The top of a driverless truck's bumper is open, and needs closing between the bumper's wall and the hood that rises out of it.

Measure back from the bumper's nose and out from the centre line. The wall is 6 mm steel. Its outside runs through 0/150, 56/270 and 196/410 (back/out), then straight back; its outer bends have a radius of 14. Its top edge is level, 260 above the floor, for the first 221. At the nose it has a notch 64 wide.

The plastic hood passes down through the opening. Its side curves through 312/377, 256/353, 215/311 and 194/264, and must not be touched. Between 235 out on either side, a flat panel 238 back stands 3 above the bumper's top edge.

A 1.2 kg safety scanner hangs from this part, with its carrier 122 back. Expect knocks.

It is a flat ring segment, so one laser-cut sheet of S235 does it, welded inside the bumper's wall. It is 4 mm thick, because it braces the folded wall against knocks and carries the scanner as well.

The outer edge follows the inside of the 6 mm wall, bends included, so the sheet locates itself for welding. It stands 0.5 off the wall all round: a folded wall this wide can come out 0.8 narrow, which takes 0.4 a side, and a sheet with no clearance might not drop in. The weld fills the gap. With its top at 260 it is flush with the level part of the wall.

The inner edge follows the hood a few millimetres off, in short straights joined by 60 mm radii. In the middle it runs straight across, 244 back, and so reaches under the flat panel and leaves no gap there as seen from above. A slit 3 high stays open between the sheet and the panel's lower edge.

Toward the rear it narrows to a strip on each side, and ends 346 back. At the nose a notch 64 wide continues the one in the wall. The laser leaves its edges sharp, and a hand can meet them there, so they are broken by 0.3 on both faces before the sheet is welded in. So are the inner edge and the rear ends, which would be as sharp, and which a hand meets beside the hood or with the hood off.

The part in FreeCAD (millimetres):

```python
"""Bumper lid. x runs forward, with the bumper's nose at x = 986; y runs out from the centre line; z = 0 is the sheet's underside, 256 above the floor."""

import math
import FreeCAD as App
import Part
from FreeCAD import Vector

BODY = 410
BAY_X = (152, 426)
BUMPER_T = 6
BUMPER_LID_T = 4
WALL_GAP = 0.5  # all round, as the folded wall can come out 0.8 narrow; the weld fills it
SHEET_BREAK = 0.3  # chamfers on the cut edges that a hand meets
NOTCH = 32
BUMPER_PLAN = [(BAY_X[1] + 2, BODY), (790, BODY), (930, 270), (986, 150)]
HOOD_CENTRE = 400
HOOD_FULLNESS = 4.5
SEAM = 235
RECESS_X = 748


def both(half):
    """Half an outline and its mirror image across the centre line."""
    return [*half, *[(c[0], -c[1], *c[2:]) for c in reversed(half)]]


def outline(*corners):
    """A face through corners (u, v) or (u, v, radius)."""
    points, runs = [Vector(c[0], c[1], 0) for c in corners], []
    for k, c in enumerate(corners):
        p = points[k]
        a, b = (points[k - 1] - p).normalize(), (points[(k + 1) % len(points)] - p).normalize()
        if len(c) > 2 and c[2]:
            half = math.acos(a.dot(b)) / 2
            runs.append((p + a * (c[2] / math.tan(half)), p + (a + b).normalize() * (c[2] / math.sin(half) - c[2]), p + b * (c[2] / math.tan(half))))
        else:
            runs.append((p,))
    edges = []
    for run, after in zip(runs, runs[1:] + runs[:1]):
        if len(run) == 3:
            edges.append(Part.Arc(*run).toShape())
        if (after[0] - run[-1]).Length > 1e-6:
            edges.append(Part.LineSegment(run[-1], after[0]).toShape())
    return Part.Face(Part.Wire(edges))


def folded(path, t, r):
    """The section of bent sheet: one face runs along path, the metal lies to its left, r is the inside radius."""
    points = [Vector(x, y, 0) for x, y in path]
    normals = [Vector(0, 0, 1).cross(b - a).normalize() for a, b in zip(points, points[1:])]
    near, far = [], []
    for k, p in enumerate(points):
        m, n = normals[max(k - 1, 0)], normals[min(k, len(normals) - 1)]
        q, turn = p + (m + n) * (t / (1 + m.dot(n))), m.cross(n).z
        radii = (0, 0) if abs(turn) < 1e-9 else (r + t, r) if turn > 0 else (r, r + t)
        near.append((p.x, p.y, radii[0]))
        far.append((q.x, q.y, radii[1]))
    return outline(*near, *reversed(far))


def hood_point(nose, half, angle):
    c, s = math.cos(math.radians(angle)), math.sin(math.radians(angle))
    r = (abs(c) ** HOOD_FULLNESS + abs(s) ** HOOD_FULLNESS) ** (-1 / HOOD_FULLNESS)
    return HOOD_CENTRE + (nose - HOOD_CENTRE) * r * c, half * r * s


up = Vector(0, 0, BUMPER_LID_T)
hood_edge = [(*hood_point(813, 398, a), 60) for a in (55, 48, 41, 35)]
wall = folded(both(BUMPER_PLAN)[::-1], BUMPER_T + WALL_GAP, 8 - WALL_GAP).extrude(up)  # the bumper's wall and the gap inside it
hood = outline(*both([(600, 394), *hood_edge, (805, SEAM - 3), (RECESS_X - 6, SEAM - 3)])).extrude(up)
notch = Part.makeBox(42, 2 * NOTCH, BUMPER_LID_T, Vector(958, -NOTCH, 0))

lid = outline(*both([(640, BODY), *[(x, y, 14) for x, y in BUMPER_PLAN[1:]]])).extrude(up)
lid = lid.cut(wall).cut(hood).cut(notch).removeSplitter()


def welded(e):
    middle = e.valueAt((e.FirstParameter + e.LastParameter) / 2)
    return wall.distToShape(Part.Vertex(middle))[0] < 0.01


# the outer edge stays as cut
rims = [e for e in lid.Edges if e.BoundBox.ZLength < 1 and not welded(e)]
result = lid.makeChamfer(SHEET_BREAK, rims)
Part.show(result)
```
